Each rotor of a toy quadcopter is driven through one spur stage, and you have the large wheel: 400,000 a year.

Measure down from the lower face of the shaft's lower bush, which is of oiled sintered bronze and 4 mm across. The nylon pinion has 13 teeth of module 0.3, 20 degrees, shifted +0.3, on a centre distance of 15.9 mm. Its full teeth run from 0 to 3.6 mm down. The motor's seat comes down to 0 beside the bush, over part of the wheel. The shell's floor is 7 mm down on the axis.

The shaft comes from above. Its knurled tail is 1.8 mm across and 4 mm long, and its tip must end up 4.3 mm down. The wheel takes the rotor's lift, up to 0.63 N, against the bush, with 0.3 mm of end play. The tooth force peaks at 0.72 N, at 4,800 rpm. The mesh must run free with the centres 0.1 mm off, without added grease.

The centre distance gives 2 x 15.9 / 0.3 = 106 teeth in all, so the wheel has 93. They are shifted by -0.3 to match the pinion, and thinned so that the pair has 0.09 mm of backlash.

Acetal runs well dry against bronze and nylon, and at this number moulding gives the teeth without cutting. With a 2 mm face and a form factor of 0.4, the tooth stress is 0.72 / (2 x 0.3 x 0.4) = 3 MPa, so the wheel can be light: a thin rim on six spokes, 1.2 mm high.

The hub is blind. The shaft is pressed in until its tip stands on the 1 mm floor, 4 mm deep, and that sets the 0.3 mm of end play without a gauge. The bore is 1.75 mm for the knurl to bite.

The hub's top, 4.6 mm across, is the thrust face. The toothed rim lies 1 mm lower than the motor's seat, or 0.7 mm when the rotor's lift has taken up the end play, and so passes under it.

CAD program (build123d, mm):

```python
"""Gear wheel. The shaft is pressed in from above until its tip stands on the floor of the hub, which sets the end play.

The solid's z runs up from the underside of the toothed rim, 3 mm below the bush's lower face.
WHEEL_Z, TOWER_Z0 and HUB_TOP_Z count from the seam between the shells, 4.4 mm above that face.
"""

import math
from build123d import *

DRAFT = 0.6
PRESS = 0.05
MODULE = 0.3
WHEEL_TEETH = 93
SHIFT = 0.3
BACKLASH, DEDENDUM = 0.09, 1.4  # the mesh runs free with its centres 0.1 off either way
WHEEL_Z, WHEEL_H, WHEEL_RIM_R, WHEEL_HUB_D, WHEEL_HUB_H, WHEEL_FLOOR, WHEEL_SPOKES = -7.4, 2, 12.4, 4.6, 4, 1, 6
BUSH_PROUD = 0.2
TOWER_Z0 = -4.2
END_PLAY = 0.3
TAIL_D = 1.8
HUB_TOP_Z = TOWER_Z0 - BUSH_PROUD - END_PLAY


def level(z):
    return Plane.XY.offset(z)


def polar(r, angle, u=0):
    return u + r * math.cos(math.radians(angle)), r * math.sin(math.radians(angle))


def peg(d, root, tip, mode=Mode.ADD, draft=DRAFT):
    """A boss, pin or cored hole along z at each location: d across at its tip, wider toward its root."""
    length = abs(tip - root)
    radii = (d / 2 + length * math.tan(math.radians(draft)), d / 2)
    with Locations(Location((0, 0, (root + tip) / 2), (0, 0, 25))):
        if draft:
            Cone(*(radii if root < tip else radii[::-1]), length, mode=mode)
        else:
            Cylinder(d / 2, length, mode=mode)


def rib(length, width, root, tip, mode=Mode.ADD, draft=DRAFT):
    """A rib or slot along z at each location: length by width at its tip, wider toward its root."""
    grow = 2 * abs(tip - root) * math.tan(math.radians(draft))
    ends = [Wire.make_rect(length + more, width + more, level(z)) for z, more in ((root, grow), (tip, 0))]
    add(Solid.make_loft(ends, ruled=True), mode=mode)


def bore(d, z0, z1):
    peg(d, z0, z1, Mode.SUBTRACT, 0)


def lead_in(d, z, way, size=0.3):
    """The chamfer at the mouth z of a bore that runs on in the way +1 or -1."""
    peg(d - 0.1, z, z + way * (size + 0.05), Mode.SUBTRACT, 45)


def gear_outline(teeth, shift):
    """Involute teeth of 20 degrees, one of them on +x."""
    pressure, pitch = math.radians(20), MODULE * teeth / 2
    base, root, tip = pitch * math.cos(pressure), pitch - MODULE * (DEDENDUM - shift), pitch + MODULE * (1 + shift)

    def half(r):
        roll = math.acos(min(base / r, 1))
        thick = MODULE * (math.pi / 2 + 2 * shift * math.tan(pressure)) - BACKLASH / 2
        return math.degrees(thick / (2 * pitch) + math.tan(pressure) - pressure - math.tan(roll) + roll)

    radii, edges = (root, (root + tip) / 2, tip), []
    for k in range(teeth):
        at = 360 * k / teeth
        rise, fall = [polar(r, at - half(r)) for r in radii], [polar(r, at + half(r)) for r in radii[::-1]]
        edges += [Edge.make_three_point_arc(*rise), Edge.make_line(rise[-1], fall[0]), Edge.make_three_point_arc(*fall)]
        edges.append(Edge.make_line(fall[-1], polar(root, at + 360 / teeth - half(root))))
    return Face(Wire(edges))


hub_top = HUB_TOP_Z - WHEEL_Z
with BuildPart() as wheel:
    extrude(gear_outline(WHEEL_TEETH, -SHIFT), WHEEL_H, dir=(0, 0, 1))
    bore(2 * WHEEL_RIM_R, 0, WHEEL_H)
    with PolarLocations(WHEEL_RIM_R / 2 + 0.6, WHEEL_SPOKES):
        rib(WHEEL_RIM_R - 0.4, 1.5, 0, 1.2)
    peg(WHEEL_HUB_D, 0, hub_top)
    peg(WHEEL_HUB_D, 0, hub_top - WHEEL_HUB_H - WHEEL_FLOOR)
    bore(TAIL_D - PRESS, hub_top - WHEEL_HUB_H, hub_top)
    lead_in(TAIL_D - PRESS, hub_top, -1)

result = wheel.part
```
